A submarine needs a frame round its bow for a manipulator, a camera, lamps and a sonar. Measured from the craft's middle and the keel's underside, its side walls' outer faces stand 778 mm to each side, and take M10 bolts 1,140 and 1,450 mm ahead, 400 mm up. The arm's seat is centred 2,040 mm ahead and 520 to port, with its underside 626 up; the camera stands 2,040 ahead, 235 to starboard and 727 up. Nothing may pass 2,155 mm ahead. The stretched arm with its load puts 450 N m on the port side at the forward bolts, in air. Six a year, for sea water.

Everything hangs ahead of the bolts, so the frame is one continuous tube from wall to wall, with no joint at the corners where bending and twist meet. I take 316 tube of 42 × 5 mm. If the port leg carries the arm alone, 450,000 / 4,820 = 93 MPa.

The legs run forward along the walls, turn inward 2,040 mm ahead and climb at 30° to a level top 700 mm above the keel. That puts the camera high, and leaves a sloping run under the arm's seat, to be bridged by a welded gusset.

All four bends share a radius of 90 mm, about twice the diameter, so one mandrel tool makes them. The bolt holes are 16 mm, for welded sleeves that keep the tube from being crushed. They pass through its sides, on the neutral axis of the vertical bending.

The part in FreeCAD (millimetres):

```python
"""Bow hoop. x points aft from the craft's middle, y to starboard; z = 0 lies 250 below the keel's underside."""

import math
import FreeCAD as App
import Part
from FreeCAD import Vector


def tan(a):
    return math.tan(math.radians(a))


SIDES = (-1, 1)  # port and starboard, or fore and aft
WALL_Y, WALL_T = 770, 8
BOW_D = 42
BOW_WALL = 5
BOW_BEND = 90
BOW_X = -2040
BOW_TOP = 950
BOW_HALF = 280
BOW_SLANT = 30
BOW_END = -1100
BOW_Y, BOW_SLEEVE_D = WALL_Y + WALL_T + BOW_D / 2, 16
BOW_Z, BOW_BOLT_X = BOW_TOP - (BOW_Y - BOW_HALF) * tan(BOW_SLANT), (-1450, -1140)


def tube_path(corners, radius):
    """A wire through the corners, with each inner corner rounded to the radius."""
    points = [Vector(*c) for c in corners]
    edges = []
    start = points[0]
    for before, corner, after in zip(points, points[1:], points[2:]):
        u = (before - corner).normalize()
        v = (after - corner).normalize()
        half = u.getAngle(v) / 2
        setback = radius / math.tan(half)
        arc_start = corner + u * setback
        arc_end = corner + v * setback
        arc_middle = corner + (u + v).normalize() * (radius / math.sin(half) - radius)
        edges.append(Part.LineSegment(start, arc_start).toShape())
        edges.append(Part.Arc(arc_start, arc_middle, arc_end).toShape())
        start = arc_end
    edges.append(Part.LineSegment(start, points[-1]).toShape())
    return Part.Wire(edges)


def bore_of(path, d):
    """The section of a rod or tube at the start of its path."""
    first = path.Edges[0]
    at = first.FirstParameter
    return Part.Wire(Part.makeCircle(d / 2, first.valueAt(at), first.tangentAt(at)))


BOW_CORNERS = [(x, side * y, z) for side in SIDES for x, y, z in [(BOW_END, BOW_Y, BOW_Z), (BOW_X, BOW_Y, BOW_Z), (BOW_X, BOW_HALF, BOW_TOP)][::-side]]


def make_bow_hoop():
    path = tube_path(BOW_CORNERS, BOW_BEND)
    outside = path.makePipeShell([bore_of(path, BOW_D)], True, False)
    inside = path.makePipeShell([bore_of(path, BOW_D - 2 * BOW_WALL)], True, False)
    hoop = outside.cut(inside)
    for x in BOW_BOLT_X:
        hoop = hoop.cut(Part.makeCylinder(BOW_SLEEVE_D / 2, 8000, Vector(x, -4000, BOW_Z), Vector(0, 1, 0)))
    return hoop


result = make_bow_hoop()
Part.show(result)
```
